In a diffusion pump, gas has to pass round a cooled baffle that hides the oil jets. The flare widens the pump's body to make room for it.

Heights are from the flare's lower edge; angles run anticlockwise from the front, seen from above.
- Below: a barrel of 155 mm bore, flush inside.
- Above, at 226 mm: a shoulder of 246 mm bore, flush inside.
- The baffle ring stands on the axis from 174 to 214 mm. Its water pipe reaches a radius of 92 mm. At least 184 cm² must stay free round it.
- Two parallel water pipes, 28 mm apart, leave at 207 mm, either side of the 47° direction. Each passes through a 13 mm sleeve.
- Three 6 mm stays end on the inner wall at 188 mm, at 105°, 225° and 345°.
- Condensed oil must run down.
- Vacuum inside, atmosphere and a cooling coil outside.
- Yearly need: 300.

Free area sets the width, and the atmosphere sets the wall. At 246 mm bore the ring-shaped gap is π × (12.3² − 9.2²) = 209 cm², which leaves 25 cm² for stays and pipe legs.

I spin the flare from 2 mm stainless 304. For 300 a year that takes a mandrel but no press tools. As an endless tube the wide part would buckle at 2 × 193,000/0.91 × (2/248)³ = 0.22 MPa, twice the atmosphere. With 1.5 mm it would be 0.09 MPa, less than the atmosphere.

The cone leans only 16° from upright, so oil runs down it. It reaches full width 4 mm below the baffle ring, which therefore has the whole gap along its height. Corners have 25 mm radii on the inner face, so the sheet flows round them easily. Both edges end in cylinders that line up for butt welds. Two 13.1 mm holes take the sleeves.

The part in build123d (millimetres):

```python
"""Flare."""

from build123d import *

WALL, BORE_R, BULGE_R = 2, 77.5, 123
LOW_SEAM_Z = 262
FLARE_Z = 272
BULGE_Z = 428
HIGH_SEAM_Z = 488
SLIP = 0.1
LEG_ANGLE = 47
LEG_Z = 469
LEG_X = 14
SLEEVE_D = 13


def radial(angle, r, z):
    """A place at r from the axis, with its own z pointing outward and its y up."""
    return Rot(0, 0, angle) * Pos(0, -r, z) * Rot(90, 0, 0)


def spun_wall(mandrel, thickness):
    """The section of a sheet that lies on a mandrel's line."""
    with BuildSketch(Plane.XZ) as section:
        with BuildLine():
            add(mandrel)
            offset(amount=thickness, side=Side.RIGHT)
        make_face()
    return section.sketch


FLARE = FilletPolyline((BORE_R, 0), (BORE_R, FLARE_Z - LOW_SEAM_Z), (BULGE_R, BULGE_Z - LOW_SEAM_Z), (BULGE_R, HIGH_SEAM_Z - LOW_SEAM_Z), radius=25)
FLARE_HOLES = [(SLEEVE_D + SLIP, radial(LEG_ANGLE, BULGE_R + WALL, LEG_Z - LOW_SEAM_Z) * Pos(x, 0)) for x in (-LEG_X, LEG_X)]
HOLE_DEPTH = 10


def drills(holes):
    with BuildPart() as part:
        for d, place in holes:
            with Locations(place):
                Cylinder(d / 2, 2 * HOLE_DEPTH)
    return part.part


mandrel = FLARE
thickness = WALL
holes = FLARE_HOLES

with BuildPart() as part:
    revolve(spun_wall(mandrel, thickness))
    if holes:
        add(drills(holes), mode=Mode.SUBTRACT)

result = part.part
```
